A glass pane closes a vacuum oven's mouth, 415 x 345 mm with 25 mm corners, and this seal lies between the pane and a steel lip 11 mm wide and 5 thick round that mouth. Vented, springs press the pane on with only 300 N; under vacuum it bears 14.5 kN and comes to rest 5.2 mm in front of the lip. The lip is flat within 0.1 mm, the pane within 0.3. The cabinet's frame, 1.5 mm sheet with its face 9 mm behind the lip's, surrounds the lip with an opening 12 mm outside the mouth's edge; brackets begin 12.5 mm behind the lip's face. The seal must stay put when the door opens hot, at about 160 °C by estimate, yet come off by hand for cleaning. It should last 2,500 runs; 1,200 are needed a year.

Two very different forces must each make a seal, so the front has two shapes. A thin fin stands 0.7 mm proud of the bead. The springs' 300 N flatten it, and it takes up the 0.4 mm by which lip and pane may be uneven. The bead, 9 mm wide and 4 high on a 2 mm web, then bears the vacuum: 14,500 N / (1,507 x 9 mm) = 1.1 N/mm². I expect that to squeeze it by 0.8 mm, or 20%, at 60 Shore A.

It is moulded in silicone as one closed ring, which stands the heat and has no joint to leak.

A hook 6 mm deep grips the lip, in a groove 0.3 mm too tight. Silicone grows about 3% in length when hot and could creep off, so a heel also snaps into the frame's opening, with a barb of 1.2 mm behind the sheet, and shuts the ring in all round. The first oven should be opened hot to prove it.

The model, in build123d:

```python
"""Gasket. Pinches the lip, whose face lies on y = 0. Its heel snaps into the frame's opening, which shuts it in all round, so that it can't grow off the lip when hot or come away on the pane.
The door's springs flatten the thin fin for the first seal; the broad bead, 60 Shore A, then bears the vacuum."""

from build123d import *

FRAME_T = 1.5
CORNER_GAP = 0.2
ROOM_W = 415
ROOM_H = 345
ROOM_R = 25
MOUTH_Y, LIP_T, LIP_W = -9, 5, 11
PAD_T = 2
LUG_Y = FRAME_T + PAD_T
GASKET_WEB = 2
BEAD_W = 9
BEAD_H = 4
FIN_REACH, FIN_PROUD, FIN_TIP = 1.5, 0.7, 0.8  # the fin takes up 0.1 of the faced lip and 0.3 of the pane's bow
GASKET_W, GASKET_HOOK, GASKET_PINCH = LIP_W + 3, 6, 0.3  # its grooves are so much too tight for the lip and for the frame's edge
OPENING_OUT, HEEL_T, HEEL_BARB = LIP_W + 1, 2.5, 1.2  # the lip passes the frame's opening, whose edge then holds the gasket's heel

web, face, hook, draft = -GASKET_WEB, -GASKET_WEB - BEAD_H, LIP_W - GASKET_HOOK, 0.3
jaw, heel, seat = LIP_T - GASKET_PINCH, OPENING_OUT - HEEL_T, OPENING_OUT + GASKET_PINCH
skirt, catch, toe = -MOUTH_Y, FRAME_T + CORNER_GAP - MOUTH_Y, LUG_Y - CORNER_GAP - MOUTH_Y
fin = (GASKET_W + FIN_REACH, face - FIN_PROUD)
bead = [(draft, face), (BEAD_W + draft, face)]
with BuildPart() as gasket:
    with BuildSketch(Plane((ROOM_W / 2, 0, 0))):
        Polygon((0, 0), (0, web), *bead, (BEAD_W + 2 * draft, web), (GASKET_W - GASKET_WEB, web), (fin[0] - FIN_TIP, fin[1]), fin, (GASKET_W, web - 1), (GASKET_W, skirt),
                (seat, skirt), (seat, catch), (OPENING_OUT + HEEL_BARB, catch), (OPENING_OUT + HEEL_BARB, catch + 0.5), (OPENING_OUT, toe), (heel, toe),
                (heel, jaw + GASKET_WEB), (hook, jaw + GASKET_WEB), (hook, jaw), (LIP_W, jaw), (LIP_W, 0), align=None)
        fillet([vertices().sort_by_distance(corner)[0] for corner in bead], 0.5)
    with BuildSketch(Plane.XZ, mode=Mode.PRIVATE) as mouth:
        RectangleRounded(ROOM_W, ROOM_H, ROOM_R)
    sweep(path=mouth.sketch.wire())

result = gasket.part
```
